One of two plates that form a welding gun's frame. It ties the back plate, transformer, electrode actuator and lower arm together. In mm, x is forward from the tool flange and z is up from its axis.

- Back plate: this part's rear edge butts on it at x = 105, z ±86. Its screws come from behind, at z = 0 and ±64.
- Transformer: threads M10 at x = 235 and 365, z = ±62.
- Actuator: threads M10 at x = 433, z = 30, −22, −74 and −126.
- Lower arm: through-bolts M10 at x = 433, z = −168, −206 and −244, against a block that ends at −265.
- The electrodes meet at x = 527 and push apart with 4,500 N, shared by the two plates.
- They must meet again after a repair.
- Hoses rub along the outer face.
- A conduit clamp with two M4 screws, 88 apart, goes on the lower edge, centred 55 from the rear.
- 1,000 a year.

All the fixings lie in one plane, so a flat plate of 6061-T6 does it. It is laser-cut, and the rear edge is milled square. Then it is drilled, counterbored and tapped, the dowel holes are reamed and the slot is milled. A corner-rounding cutter goes round the outer face's edges and the counterbores' rims. It is painted last, with the holes and the faces that meet other parts masked.

The plate carries its whole share of the force between actuator and lower arm, where it is 97 mm wide. Half the force acts 119 mm ahead of its middle: 2,250 × 119 = 268 N m on 20 × 97² / 6 mm³ is 9 MPa, plus 1 of pull. Strength doesn't set the 20 mm. The screws do: heads sunk 12.5 mm stay clear of the hoses, and the rear edge takes M8 threads. Sunk heads alone don't save the hoses, though: left sharp, the outer face's edges and the counterbores' rims would cut them. So these are rounded to 1 mm; only the rear edge stays square, as it butts on the back plate.

8 mm dowels keep the electrodes in line: two each to the back plate, the actuator and the arm's block. For the actuator, this plate has one round hole and one slot 10 mm long, so the pair can't bind.

The front reaches down to z = −265 as a leg; behind it the plate stops near −100.

CAD program (CadQuery, mm):

```python
"""Left side plate. The solid lies flat: its x is the brief's x, its y is the brief's z; the outer face is z = 0, the inner face z = 20."""

import math
import cadquery as cq

PITCH = {4: 0.7, 8: 1.25}
CLEARANCE = {10: 11}
COUNTERBORE = {10: 18}
DOWEL_FLOAT = 1  # each way, along a dowel's slot; of two dowels, one stands in a slot
EDGE_ROUND = 1  # on the outer face, where hoses rub


def grid(us, vs):
    return [(u, v) for u in us for v in vs]


SPOOL_LENGTH = 85
BACK_PLATE_THICK = 20
SIDE_THICK, SIDE_SINK, SIDE_FROM = 20, 12.5, SPOOL_LENGTH + BACK_PLATE_THICK
SIDE_PLATE = [(SIDE_FROM, -86), (345, -100, 30), (395, -265, 8), (456, -265, 4), (456, 78, 4), (380, 86, 30), (SIDE_FROM, 86)]  # x, z; the blunt corner at 380 is eased, so that the edge's rounding runs on through it
BOLT_LINE = 433
LOWER_EDGE = math.atan2(SIDE_PLATE[0][1] - SIDE_PLATE[1][1], SIDE_PLATE[1][0] - SIDE_FROM)  # its fall, in radians

HOUSING_SPOTS = [(BOLT_LINE, z) for z in (30, -22, -74, -126)]
TRANSFORMER_SPOTS = grid((235, 365), (-62, 62))
ARM_SPOTS = [(BOLT_LINE, z) for z in (-168, -206, -244)]
BOLT_SPOTS = HOUSING_SPOTS + TRANSFORMER_SPOTS + ARM_SPOTS
DOWEL_D = 8
DOWEL_SPOTS = [(BOLT_LINE, z) for z in (4, -187, -225)]
SLOT_SPOT = (BOLT_LINE, -100)


def spin(profile):
    """Revolves corners (radius, depth) about y; the hole runs along +y."""
    return cq.Workplane("XY").polyline(profile).close().revolve(360, (0, 0, 0), (0, 1, 0))


def tap(d, depth):
    core, drilled = (d - PITCH[d]) / 2, depth + 3 * PITCH[d]
    return spin([(0, 0), (d / 2, 0), (d / 2, depth), (core, depth), (core, drilled), (0, drilled + 0.6 * core)])


def ream_blind(d, depth):
    return spin([(0, 0), (d / 2, 0), (d / 2, depth), (0, depth + 0.3 * d)])


plate = cq.Workplane("XY").polyline([c[:2] for c in SIDE_PLATE]).close().extrude(SIDE_THICK)
for x, y, r in SIDE_PLATE[1:-1]:
    plate = plate.edges(cq.selectors.NearestToPointSelector((x, y, SIDE_THICK / 2))).fillet(r)

plate = plate.pushPoints(BOLT_SPOTS).circle(COUNTERBORE[10] / 2).cutBlind(SIDE_SINK)
# The outer face's outline and the counterbores' rims; the first edge along x is the rear one, which butts on the back plate
plate = plate.faces("<Z").edges("not <X").fillet(EDGE_ROUND)

plate = (
    plate
    .pushPoints([SLOT_SPOT]).slot2D(DOWEL_D + 2 * DOWEL_FLOAT, DOWEL_D, 90).cutBlind(SIDE_THICK)
    .pushPoints(BOLT_SPOTS).circle(CLEARANCE[10] / 2).cutBlind(SIDE_THICK)
    .pushPoints(DOWEL_SPOTS).circle(DOWEL_D / 2).cutBlind(SIDE_THICK)
)

# Rear edge: screws and dowels of the back plate
edge_tap = tap(8, math.ceil(25 + 9 - BACK_PLATE_THICK + 1.5 * PITCH[8])).rotate((0, 0, 0), (0, 0, 1), -90)
for y in (-64, 0, 64):
    plate = plate.cut(edge_tap.translate((SIDE_FROM, y, SIDE_THICK / 2)))
edge_seat = ream_blind(DOWEL_D, 35 - BACK_PLATE_THICK + 3).rotate((0, 0, 0), (0, 0, 1), -90)
for y in (-32, 32):
    plate = plate.cut(edge_seat.translate((SIDE_FROM, y, SIDE_THICK / 2)))

# Lower edge: the saddle that holds the conduit's end
saddle_tap = tap(4, math.ceil(10 - 2 + 1.5 * PITCH[4])).rotate((0, 0, 0), (0, 0, 1), -math.degrees(LOWER_EDGE))
for along in (55 - 44, 55 + 44):
    plate = plate.cut(saddle_tap.translate((
        SIDE_FROM + along * math.cos(LOWER_EDGE),
        SIDE_PLATE[0][1] - along * math.sin(LOWER_EDGE),
        SIDE_THICK / 2,
    )))

result = plate
```
